- The fixed nut of a bench vise, in which a Tr16 × 4 right-hand screw turns.
- Datum: centre of a 20 mm hole in the flat floor that the nut stands on. "Ahead" is the way the screw pulls.
- Screw axis: 25 mm above the floor.
- An M10 bolt comes up through the floor 24 mm behind the datum and projects 13 mm.
- A sliding channel passes over the nut: 32 mm wide, with a round top of 16 mm radius about the screw axis. Touching it is not allowed.
- Full thread is available from 9.5 mm behind the datum (vise open) to 25 mm ahead of it (vise shut).
- Pull: 10.3 kN in normal hard use, about 18 kN if the handle is forced.
- Greased; some chips. The nut must be able to line itself up on the screw before it is fixed.
- 8,000 pieces yearly.

The floor hole can take the pull directly, so the nut has a 19.7 mm peg, 6 mm long. At 10.3 kN it bears with 10.3 kN / 118 mm² = 87 MPa. The 0.3 mm of play lets the nut find the screw before the bolt is tightened.

The screw pulls 28 mm above the peg's middle and tips the nut forward over its front edge. A tail behind the barrel reaches the bolt, 44 mm from that edge, which sees 6.6 kN of lift. The tail is 28 mm wide and 15 mm thick: 6.6 kN × 16 mm / 1,050 mm³ gives about 100 MPa at its root, and about 175 MPa if the handle is forced. Ductile iron carries that.

The barrel is 28 mm long, all of it on full thread at both ends of travel. It is 28 mm wide with a round top, 2 mm clear of the channel. The piece is sand cast solid; foot and peg are milled, then the bore is threaded.

The part in FreeCAD (millimetres):

```python
"""Main nut. The datum, the centre of the floor's 20 mm hole, is at (0, 8, 47); ahead is +y, up is +z."""

from math import radians, sqrt, tan

import FreeCAD as App
import Part
from FreeCAD import Vector

DRAFT = 1.5  # the mould parts on the nut's middle plane
FINE_STOCK = 1.6
EDGE = 2
SLIDE_BOTTOM = 47
SLIDE_TOP = 93
M10 = 10
AXIS_Z, SCREW_TIP = 72, -119
LEAD = 4
ROOT_W = 1.4
FLANK = 15
NUT_D, NUT_L, NUT_BORE, NUT_ROOT_D, NUT_MOUTH = 28, 28, 12.3, 16.5, 17  # Tr16x4, from y = 0 forward
TAIL_L, TAIL_T = 28, 15
PEG_Y, PEG_HOLE, PEG_PLAY, PEG_H = 8, 20, 0.3, 6  # a peg in the floor's hole takes the screw's pull
NUT_BOLT_Y = -16
TAIL_TOP = SLIDE_BOTTOM + TAIL_T
PEG_R = (PEG_HOLE - PEG_PLAY) / 2
NUT_GROOVE = (SCREW_TIP + LEAD / 2) % LEAD  # in step with the lead screw's thread


def thread_groove(root_r, crest_r, start, turns):
    """The groove of a right-hand trapezoidal thread about z."""
    mouth = ROOT_W / 2 + abs(crest_r - root_r) * tan(radians(FLANK))
    profile = Part.makePolygon([
        Vector(root_r, 0, -ROOT_W / 2),
        Vector(crest_r, 0, -mouth),
        Vector(crest_r, 0, mouth),
        Vector(root_r, 0, ROOT_W / 2),
        Vector(root_r, 0, -ROOT_W / 2),
    ])
    helix = Part.Wire(Part.makeLongHelix(LEAD, turns * LEAD, root_r, 0).Edges)
    return helix.makePipeShell([profile], True, True).translated(Vector(0, 0, start))


def side_view(x):
    """The drafted outline of the nut, seen from the side, at x."""
    grow = (NUT_D / 2 - abs(x)) * tan(radians(DRAFT))
    sole = SLIDE_BOTTOM - FINE_STOCK
    outer = (EDGE + grow) * sqrt(0.5)
    inner = (EDGE - grow) * sqrt(0.5)
    a = Vector(x, -TAIL_L - grow, sole)
    b = Vector(x, -TAIL_L - grow, TAIL_TOP - EDGE)
    bc = Vector(x, -TAIL_L + EDGE - outer, TAIL_TOP - EDGE + outer)
    c = Vector(x, -TAIL_L + EDGE, TAIL_TOP + grow)
    d = Vector(x, -EDGE, TAIL_TOP + grow)
    de = Vector(x, -EDGE + inner, TAIL_TOP + EDGE - inner)
    e = Vector(x, -grow, TAIL_TOP + EDGE)
    f = Vector(x, -grow, SLIDE_TOP)
    g = Vector(x, NUT_L + grow, SLIDE_TOP)
    h = Vector(x, NUT_L + grow, sole)
    return Part.Wire([
        Part.LineSegment(a, b).toShape(),
        Part.Arc(b, bc, c).toShape(),
        Part.LineSegment(c, d).toShape(),
        Part.Arc(d, de, e).toShape(),
        Part.LineSegment(e, f).toShape(),
        Part.LineSegment(f, g).toShape(),
        Part.LineSegment(g, h).toShape(),
        Part.LineSegment(h, a).toShape(),
    ])


# The side view is largest on the middle plane
body = Part.makeLoft([side_view(-NUT_D), side_view(0), side_view(NUT_D)], True, True)

# Round top and flat foot, seen along the screw
y = -2 * NUT_L
foot_left = Vector(-NUT_D / 2, y, SLIDE_BOTTOM)
left = Vector(-NUT_D / 2, y, AXIS_Z)
top = Vector(0, y, AXIS_Z + NUT_D / 2)
right = Vector(NUT_D / 2, y, AXIS_Z)
foot_right = Vector(NUT_D / 2, y, SLIDE_BOTTOM)
outline = Part.Wire([
    Part.LineSegment(foot_left, left).toShape(),
    Part.Arc(left, top, right).toShape(),
    Part.LineSegment(right, foot_right).toShape(),
    Part.LineSegment(foot_right, foot_left).toShape(),
])
front = Part.Face(outline).extrude(Vector(0, 4 * NUT_L, 0))

peg = Part.makeCylinder(PEG_R, PEG_H, Vector(0, PEG_Y, SLIDE_BOTTOM - PEG_H))
bolt_hole = Part.makeCylinder(M10 / 2, 4 * TAIL_T, Vector(0, NUT_BOLT_Y, TAIL_TOP - 2 * TAIL_T))

end, mouth, lead_in = NUT_L / 2 + 1, NUT_MOUTH / 2 + 1, (NUT_L - NUT_MOUTH + NUT_BORE) / 2
points = [
    (0, -end),
    (mouth, -end),
    (NUT_BORE / 2, -lead_in),
    (NUT_BORE / 2, lead_in),
    (mouth, end),
    (0, end),
    (0, -end),
]
bore = Part.Face(Part.makePolygon([Vector(r, NUT_L / 2 + along, AXIS_Z) for r, along in points])).revolve(
    Vector(0, 0, AXIS_Z), Vector(0, 1, 0), 360
)
# The bore's seam lies opposite the joints between the thread's turns
bore = bore.rotated(Vector(0, 0, AXIS_Z), Vector(0, 1, 0), 180)

groove = thread_groove(NUT_ROOT_D / 2, NUT_BORE / 2 - 0.2, NUT_GROOVE - 2 * LEAD, NUT_L // LEAD + 3)
groove = groove.rotated(Vector(0, 0, 0), Vector(1, 0, 0), -90).translated(Vector(0, 0, AXIS_Z))

nut = body.common(front).fuse(peg).cut(bolt_hole).cut(bore).cut(groove)

result = nut
Part.show(result)
```
